This plate carries a lift's cassette nest on three levelling balls. Datum: under the cassette's H-bar, at the midline; plus is toward the operator, then away from the column.

- Hard seats, 16 × 4, flush below, removable: −55, ±88; 91, 0.
- Two M3 screws from below, 13.5 either side of each seat: crosswise at 91, 42° askew at the others, midline end nearer the operator.
- M3 screws from above: 114, 0; −70, ±55.5; −10.5, ±14; 88.5 and 98, ±70; −41, ±105. M2.5: 100.5, ±55.5.
- Spare M3: 84 and 93.5 at ±106 and ±88; 66.5 and 76 at ±83; 57, 66.5 and 76 at ±65; −56 and −28 at ±106; −69 at ±109; 114 at ±103.
- Plunger bush, 5.5 × 4: 0, 37. Sensor strap, M3 from below: 14.5, −69 and 9.
- 100 N on the tray above, at 140, ±155, may leave no bend.
- Isopropanol; 150 a year.

The tray and the cassette's nest are screwed to this plate, which rests on the balls. I make it 204.5 × 232, which takes in all three seats and every screw of the nest, from 5 mm 6061. That weighs about 0.6 kg, which matters because it is lifted.

Five millimetres give the M3 screws up to ten turns of thread, so no inserts or nuts are needed. They also suit the seats: each bore is 4 deep and leaves a 1 mm rim for the seat to press against. A hole of 10 through the rim lets a worn seat be pushed out.

A hand on the tray's corner acts about 158 outside the line through two seats. Across that line some 207 of plate remains beside the bores: 100 × 158 / (207 × 5² / 6) = 18 MPa, well below yield.

The underside also has two pockets 2 deep, where three spare threads keep six turns. They thin some 20 of the line that bends under a hand on the corner nearer the column: 100 × 158 / (187 × 5² / 6) = 20 MPa there, still well below yield. The plate is milled in two set-ups and left bare, as isopropanol does not harm it.

The model, in CadQuery:

```python
"""Levelled plate, with its underside at z = 0 and z up.

x points to the operator and is 128 at the brief's datum; y points away from the column and is 0 at the midline.
"""

import math
import cadquery as cq

SMALL_MILLED_R = 3.5
LEAD_IN = 0.5
PLATE_T = 5
PLATE_Y = (49, 253.5)
PLATE_W = 232
PLATE_HOLE_Y, PLATE_HOLE_D = 158, 14
PLATE_POCKETS, PLATE_POCKET_DEPTH = [((172, 210), (-76, -22)), ((85, 113), (-68, 14))], 2
TRAY_SCREWS = [(242, 0)]
DECK_SCREWS = [(58, s * 55.5) for s in (-1, 1)]
FRONT_SPARES, REAR_SPARES = [(59, s * 109) for s in (-1, 1)], [(242, s * 103) for s in (-1, 1)]  # open threads at the corners of the levelled plate
LOCATOR_PITCH = 9.5  # of a locator's two screws
SPARE_ROWS, SPARE_RESTS = [(212, 106, 2), (212, 88, 2), (194.5, 83, 2), (185, 65, 3)], [(72, 106), (100, 106)]  # a row's first hole and count; single holes
SPARE_FIXINGS = [(y + k * LOCATOR_PITCH, v) for y, v, count in SPARE_ROWS for k in range(count)] + SPARE_RESTS
DECK_SPARE_HOLES = [(y, s * v) for s in (-1, 1) for y, v in SPARE_FIXINGS]  # open threads for the locators and rests of other cassettes
LEVEL_POINTS = [(73, -88), (73, 88), (219, 0)]  # cone, vee, flat
SEAT_D = 16
SEAT_T = 4
SEAT_KNOCK_OUT = 10
LEAF_SCREW_PITCH = 27
LEAF_TURNS = (-42, 42, 180)
LEAF_SCREWS = [(y - s * LEAF_SCREW_PITCH / 2 * math.sin(math.radians(a)), v + s * LEAF_SCREW_PITCH / 2 * math.cos(math.radians(a)))
               for (y, v), a in zip(LEVEL_POINTS, LEAF_TURNS) for s in (-1, 1)]
LOCATOR_FIXINGS = [(216.5 + k * LOCATOR_PITCH, 70) for k in range(2)]
REST_POINTS = [(228.5, -55.5), (228.5, 55.5)]
FRONT_REST_POINTS = [(87, s * 105) for s in (-1, 1)]
HBAR_Y = 128
HBAR_SCREWS = [(117.5, -14), (117.5, 14)]
LOCATOR_SCREWS = [(y, s * v) for s in (-1, 1) for y, v in LOCATOR_FIXINGS]
DECK_HOLES = DECK_SCREWS + LOCATOR_SCREWS + HBAR_SCREWS + FRONT_REST_POINTS + FRONT_SPARES + DECK_SPARE_HOLES  # for M3, through deck and tray into the levelled plate
PLUNGER_V = 37
PLUNGER_BUSH = (4, 5.5, 4)
STRAP_SCREWS = [(142.5, -69), (142.5, 9)]


def about(width, middle=0):
    return (middle - width / 2, middle + width / 2)


def patch(xs, ys, height, radius):
    """A rounded block between limits, standing on z = 0."""
    return (
        cq.Workplane("XY")
        .center(sum(xs) / 2, sum(ys) / 2)
        .rect(xs[1] - xs[0], ys[1] - ys[0])
        .extrude(height)
        .edges("|Z")
        .fillet(radius)
    )


def drill(mouths, d, depth):
    """Holes up from the underside, as a tool to cut with."""
    return cq.Workplane("XY").pushPoints(mouths).circle(d / 2).extrude(depth)


plate = patch(PLATE_Y, about(PLATE_W), PLATE_T, 1)
for ys, vs in PLATE_POCKETS:
    plate = plate.cut(patch(ys, vs, PLATE_POCKET_DEPTH, SMALL_MILLED_R))

# H7 bores with a lead-in
plate = (
    plate.cut(drill(LEVEL_POINTS, SEAT_D, SEAT_T))
    .faces("<Z")
    .edges("%CIRCLE")
    .edges(cq.selectors.RadiusNthSelector(-1))
    .chamfer(LEAD_IN)
)

plate = (
    plate.cut(drill(LEVEL_POINTS, SEAT_KNOCK_OUT, PLATE_T))
    .cut(drill([(PLATE_HOLE_Y, 0)], PLATE_HOLE_D, PLATE_T))
    .cut(drill([(HBAR_Y, PLUNGER_V)], PLUNGER_BUSH[1], PLATE_T))
    .cut(drill(REST_POINTS, 2.5, PLATE_T))
    .cut(drill(LEAF_SCREWS + TRAY_SCREWS + DECK_HOLES + REAR_SPARES + STRAP_SCREWS, 3, PLATE_T))
)

result = plate
```
